Design the upright that holds down one end of a box's lid. The lid must snap in under it when pressed down, and a thumb must release it with at most 15 N. Take x from the box's middle and z from its foot.

- **Wall:** outer face at x = 67, curved to a 29 mm radius, 1.6 mm thick. Its rim has a notch 8.4 mm wide with its floor at z = 58.
- **Backing strip inside the wall:** inner face at x = 63.6, top at z = 57. It can take 85 N pressing outward.
- **Lid:** from z = 64 to 68.5, with an open slot 8.4 mm wide whose root is at x = 59.4.
- **Fasteners:** a 1.4 mm tack at z = 24 and a 2 mm peg at z = 3.

In carrying, the lid pulls up with 5.5 N. A careless push may reach 35 N. Wall and lid together swell 0.32 mm in height over the year. Nothing may rise above z = 120. Yearly need: 600.

The post is its own spring: maple, grain upright, profiled on a router from 8 mm board. The leg widens from 3.5 to 4.5 mm and bends above the tack. A 15 N push near the tip, 76 mm up, gives 15 × 76 / ((8 − 1.4) × 3.9² / 6) = 68 MPa at the tack hole, against about 109 MPa for maple.

At 35 N it would break. So the post forks over the rim, and a tongue meets the backing strip after 1.4 mm. The fork's root is a full 2.4 mm radius, and clears the notch by 0.5 mm.

The level catch overlaps the lid by 1.6 mm and sits 0.5 mm above it, more than the swelling. Above it the horn slopes about 24° from upright where the lid lands, so pressing down wedges the post outward. The tip, at 105 mm, gives the thumb its lever. The seat is hollowed to the wall's radius.

The inner corner under the catch has a 1 mm radius, cut with a 2 mm cutter, because a router cannot cut it sharp. A cutter that just fits the fork, 4.8 mm, would leave a 2.4 mm radius there and use up the whole level face. With 1 mm, the lid's edge still has 0.48 mm above it.

The model, in OpenSCAD:

```openscad
// Post.

$fn = 96;

BODY_L = 134;
WALL_H = 64;
END_R = 29;
WALL_T = 1.6;
RIM_NOTCH_Z = 58;  // each post is let into the rim down to here, which holds it sideways
TACK_D = 1.4;
POST_TACK_Z = 24;  // the leg bends above this tack
PEG_HOLE = 2.05;
CLEAT_T = 1.8;
BOTTOM_T = 6;
LID_T = 4.5;
SLOT_ROOT = 59.4;
POST_T = 8;
POST_H = 105;
FOOT_W = 3.5;
LEG_W = 4.5;
POST_CHAMFER = 0.5;
TIP_R = 1.75;
TIP_ANGLE = 7;
HORN_ANGLE = 38;
HOLLOW_R = 27;
BELLY_R = 24;
TIP_ROUND = 3;
CATCH_OVERLAP = 1.6;
CATCH_GAP = 0.5;
NECK_GAP = 0.8;
CATCH_R = 1;  // the corner under the catch keeps a radius for a 2 mm cutter
SEAT_H = 30;  // the leg is hollowed to the wall
SEAT_DEPTH = 0.3;
SEAT_RUN_OUT = 3;
TONGUE_Z = 54;  // the post forks over the rim; its tongue meets the cleat and stops the leg
STOP_PLAY = 1.4;
SWELL_GAP = 0.5;  // between the fork and the rim's notch
END_X = BODY_L / 2;
FOOT_Z = BOTTOM_T / 2;
POST_BACK = END_X + LEG_W;
CATCH_Z = WALL_H + LID_T + CATCH_GAP;
NECK_X = SLOT_ROOT + NECK_GAP;
FORK_Z = RIM_NOTCH_Z + SWELL_GAP;
TONGUE_X = END_X - WALL_T - CLEAT_T - STOP_PLAY;

eps = 0.01;
arc_steps = 48;

function leg_width(z) = FOOT_W + (LEG_W - FOOT_W) * z / FORK_Z;

function polar(r, a) = r * [cos(a), sin(a)];

// The points of an arc after its first one
function arc(centre, r, from, to) =
    [for (i = [1:arc_steps]) centre + polar(r, from + (to - from) * i / arc_steps)];

// The lower ends of the tip, the hollow and the belly; y is the height.
tip_centre = [POST_BACK - TIP_R, POST_H - TIP_R];
tip = tip_centre + polar(TIP_R, 180 - TIP_ANGLE);
hollow_centre = tip - polar(HOLLOW_R, -TIP_ANGLE);
hollow = hollow_centre + polar(HOLLOW_R, -HORN_ANGLE);
belly_centre = hollow + polar(BELLY_R, -HORN_ANGLE);
belly = belly_centre - [BELLY_R, 0];

// The last arc runs from the belly to the nose of the catch
nose = [SLOT_ROOT - CATCH_OVERLAP, CATCH_Z];
nose_run = nose - belly;
nose_r = (nose_run * nose_run) / (2 * nose_run[0]);
nose_centre = belly + [nose_r, 0];
nose_angle = asin(-nose_run[1] / nose_r) + 1;  // a little past the nose

seat = END_X - SEAT_DEPTH;
lean = atan((LEG_W - FOOT_W) / FORK_Z);

// Up the post's back, over the tip and down the horn, all moved inwards by inset
function outline(inset) = concat(
    [
        [END_X + FOOT_W - inset / cos(lean), 0],
        [POST_BACK - inset, FORK_Z + inset * tan(lean / 2)],
        [POST_BACK - inset, POST_H - TIP_R]
    ],
    arc(tip_centre, TIP_R - inset, 0, 180 - TIP_ANGLE),
    arc(hollow_centre, HOLLOW_R + inset, -TIP_ANGLE, -HORN_ANGLE),
    arc(belly_centre, BELLY_R - inset, 180 - HORN_ANGLE, 180),
    arc(nose_centre, nose_r - inset, 180, 180 + nose_angle),
    [[nose_centre[0] - (nose_r - inset) * cos(nose_angle), 0]]
);

// The blank, with its back and horn chamfered
module blank() {
    layers = [
        [-POST_T / 2, POST_CHAMFER],
        [-POST_T / 2 + POST_CHAMFER, 0],
        [POST_T / 2 - POST_CHAMFER, 0],
        [POST_T / 2, POST_CHAMFER]
    ];
    n = len(outline(0));
    polyhedron(
        points = [for (layer = layers) for (p = outline(layer[1])) [p[0], layer[0], p[1]]],
        faces = concat(
            [[for (i = [n - 1:-1:0]) i]],
            [for (k = [0:2]) for (i = [0:n - 1])
                let (j = (i + 1) % n)
                [k * n + i, k * n + j, (k + 1) * n + j]],
            [for (k = [0:2]) for (i = [0:n - 1])
                let (j = (i + 1) % n)
                [k * n + i, (k + 1) * n + j, (k + 1) * n + i]],
            [[for (i = [0:n - 1]) 3 * n + i]]
        ),
        convexity = 6
    );
}

module inner_side() {
    rotate([90, 0, 0])
        linear_extrude(height = POST_T + 2, center = true, convexity = 6)
            polygon(concat(
                // From the nose of the catch down the neck, round the tongue and the fork, to the leg
                [[belly[0] - 1, CATCH_Z], [NECK_X - CATCH_R, CATCH_Z]],
                arc([NECK_X - CATCH_R, CATCH_Z - CATCH_R], CATCH_R, 90, 0),
                [[NECK_X, TONGUE_Z], [TONGUE_X, TONGUE_Z], [TONGUE_X, FORK_Z]],
                arc([(TONGUE_X + END_X) / 2, FORK_Z], (END_X - TONGUE_X) / 2, 180, 0),
                // Down the leg's inner face, and across its foot
                [
                    [END_X, SEAT_H + SEAT_RUN_OUT],
                    [seat, SEAT_H],
                    [seat, -1],
                    [belly[0] - 1, -1]
                ]
            ));
}

module end_view() {
    rotate([90, 0, 90])
        linear_extrude(height = POST_BACK + 1)
            hull() {
                translate([-POST_T / 2, 0])
                    square([POST_T, POST_H - TIP_ROUND]);
                for (side = [-1, 1])
                    translate([side * (POST_T / 2 - TIP_ROUND), POST_H - TIP_ROUND])
                        circle(r = TIP_ROUND);
            }
}

module post_hole(z, d) {
    translate([END_X + leg_width(z), 0, z])
        rotate([0, 90, 0])
            cylinder(d = d, h = 2 * LEG_W, center = true);
}

module post() {
    difference() {
        intersection() {
            blank();
            end_view();
        }
        inner_side();

        // the seat
        translate([END_X - END_R, 0, -eps])
            cylinder(r = END_R, h = SEAT_H + SEAT_RUN_OUT + eps, $fn = 360);

        post_hole(POST_TACK_Z, TACK_D);
        post_hole(FOOT_Z, PEG_HOLE);
    }
}

post();
```
